Children screw a 60 ml bottle into the tail of a water toy, and this socket holds it, seals it and passes the water on. The neck is 22-410: 21.9 mm over the thread, 3.175 mm pitch. It seals on a silicone gasket, 21 × 15 × 1.5 mm.

From the bottle's axis, the hull offers a pocket 27.3 mm wide with a ledge 13.5 mm down, split by a 6 mm slot, and ribs 13.7 mm up. Behind it is a 25.4 mm bore. Front wall and rear lip are 15 mm apart. On the axis, a 4 × 2.5 mm hose leads forward to the pump and a 3 × 2 mm hose back into the bottle. A duckbill valve with a 4.6 mm flange must let air in. Hands tighten with about 0.5 N·m. Make 100,000 a year, cheaply.

A full inner thread needs a mould core that unscrews, which is slow and dear. I break the thread into three lugs of 60°, set along the 3.175 mm pitch. Blades of the mould reach through windows in the floor to form the lugs' undersides, and the windows lie outside the seal. Nearly one more turn toward the mouth is so low that it strips off the core. This suits PP, which gives without cracking. But that turn is 22.1 mm across inside and clears the 21.9 mm neck, so it holds nothing and can be left out. The lugs carry the bottle alone: by T = 0.2·F·d, 0.5 N·m pulls with about 114 N, or 1.7 MPa in shear over their 68 mm² of root, which is little for PP.

The floor is 2.4 mm thick and forms a flange with flats 27 mm apart. A key 5.7 mm wide drops into the ledge's slot. If the key alone took 0.5 N·m, it would see about 34 N, or 2.5 MPa in shear.

A 15.45 mm spigot stretches the gasket by 3% and so holds it when the bottle is off. Barbs of 3.25 and 2.75 mm take the two hoses. The air valve sits in the floor 5.2 mm above the axis, inside the gasket's ring, where it opens into the bottle.

The model, in CadQuery:

```python
"""Socket. Along z, from the front of its floor; y is up."""

import math
import cadquery as cq

GAP = 0.1
VALVE_FLANGE = (4.6, 0.8)
VALVE_D = 3
PICKUP_BARB, FEED_BARB, PICKUP_BORE, FEED_BORE, BARB_RIDGE, BARB_L = 2.75, 3.25, 1.3, 1.4, 0.05, 5  # the ridge is low enough to strip out of the mould
NECK_D, NECK_CREST, NECK_PITCH, THREAD_FROM, THREAD_LUGS, LUG_ARC = 22.2, 20.1, 3.175, 7.5, 3, 60
SOCKET_D = 25.2
SOCKET_X = (124.8, 127.2, 139.4)
SOCKET_KEY = 13.5
KEY_TAB = (5.7, 15.8)
VENT_Z = 5.2
GASKET_D = (21, 15)
SPIGOT_H = 1
O, X, Y, Z = (0, 0, 0), (1, 0, 0), (0, 1, 0), (0, 0, 1)


def post(at, d, length, draft=0):
    """A round post or hole along z, d across where it starts; a positive draft widens it along its way."""
    if draft:
        end = d / 2 + length * math.tan(math.radians(draft))
        return cq.Workplane(obj=cq.Solid.makeCone(d / 2, end, length, cq.Vector(*at), cq.Vector(*Z)))
    return cq.Workplane("XY", origin=at).circle(d / 2).extrude(length)


def turned(points, arc=360, plane="XZ"):
    """A body of revolution about z from (radius, along) points."""
    return cq.Workplane(plane).polyline(points).close().revolve(arc, (0, 0), (0, 1))


def lug_place(k):
    """The middle of a thread lug: its height and its angle."""
    turn = k / THREAD_LUGS + LUG_ARC / 720
    return THREAD_FROM + NECK_PITCH * turn, 360 * turn


def thread_window(k):
    """The opening in the socket's floor through which the underside of a thread lug is moulded. It lies outside the seal."""
    top, inner, outer = lug_place(k)[0], NECK_CREST / 2 - 0.05, NECK_D / 2 + 0.22
    window = turned([(inner - 0.12, -0.5), (outer + 0.12, -0.5), (outer, top), (inner, top)], LUG_ARC + 2)
    return window.rotate(O, Z, 360 * k / THREAD_LUGS - 1)


def barb(d, length=BARB_L):
    """A hose nipple with a ridge behind its tapered tip."""
    r, ridge = d / 2, length - 1.8
    return turned(
        [(0, 0), (r + ridge * 0.01, 0), (r, ridge), (r + BARB_RIDGE, ridge), (r + 0.03, length - 0.8), (r - 0.25, length), (0, length)],
        plane="YZ",
    )


floor, depth, crest, root = SOCKET_X[1] - SOCKET_X[0], SOCKET_X[2] - SOCKET_X[0], NECK_CREST / 2, NECK_D / 2 + 0.5

# the thread is broken into three lugs that lean at its lead angle
lean = math.degrees(math.atan(NECK_PITCH / math.pi / NECK_D))
lug = (
    turned([(root, -1.2), (root, 1.2), (crest, 0.5), (crest, -0.5)], LUG_ARC)
    .rotate(O, Z, -LUG_ARC / 2)
    .rotate(O, X, lean)
)

# its last turn is so low that it strips off the core
z, ridge = THREAD_FROM + NECK_PITCH, NECK_D / 2 - 0.05
helix = cq.Wire.makeHelix(NECK_PITCH, NECK_PITCH * 0.9, root, cq.Vector(0, 0, z))
run = (
    cq.Workplane("XZ")
    .polyline([(root, z - 1.1), (root, z + 1.1), (ridge, z + 0.5), (ridge, z - 0.5)])
    .close()
    .sweep(helix, isFrenet=True)
)

# flange with four flats and a key
socket = (
    cq.Workplane("XY")
    .circle(SOCKET_KEY + 1.2)
    .extrude(floor)
    .intersect(cq.Workplane("XY").box(2 * SOCKET_KEY, 2 * SOCKET_KEY, floor, centered=(True, True, False)))
    .union(cq.Workplane("XY").center(0, -KEY_TAB[1] / 2).rect(*KEY_TAB).extrude(floor))
)
socket = (
    socket.union(post((0, 0, floor), SOCKET_D + 0.15, depth - floor, -0.9))
    .cut(turned([(0, floor), (NECK_D / 2 - 0.05, floor), (NECK_D / 2 + 0.15, depth - 0.4), (NECK_D / 2 + 0.5, depth + GAP), (0, depth + GAP)]))
    .union(run)
)
for k in range(THREAD_LUGS):
    socket = socket.cut(thread_window(k))
for k in range(THREAD_LUGS):
    height, angle = lug_place(k)
    socket = socket.union(lug.rotate(O, Z, angle).translate((0, 0, height)))

# the gasket's spigot, a barb on each side, and the air vent's seat
socket = (
    socket.union(post((0, 0, floor), GASKET_D[1] * 1.03, SPIGOT_H))
    .union(barb(PICKUP_BARB).translate((0, 0, floor + SPIGOT_H)))
    .union(barb(FEED_BARB).rotate(O, Y, 180))
    .cut(post((0, 0, -BARB_L), FEED_BORE + 0.2, BARB_L + floor + 0.5, -0.5))
    .cut(post((0, 0, floor), PICKUP_BORE - 0.05, SPIGOT_H + BARB_L, 0.5))
    .cut(post((0, VENT_Z, 0), VALVE_FLANGE[0] + GAP, 2 * VALVE_FLANGE[1]))
    .cut(post((0, VENT_Z, 0), VALVE_D - 0.4, floor + SPIGOT_H))
)

result = socket
```
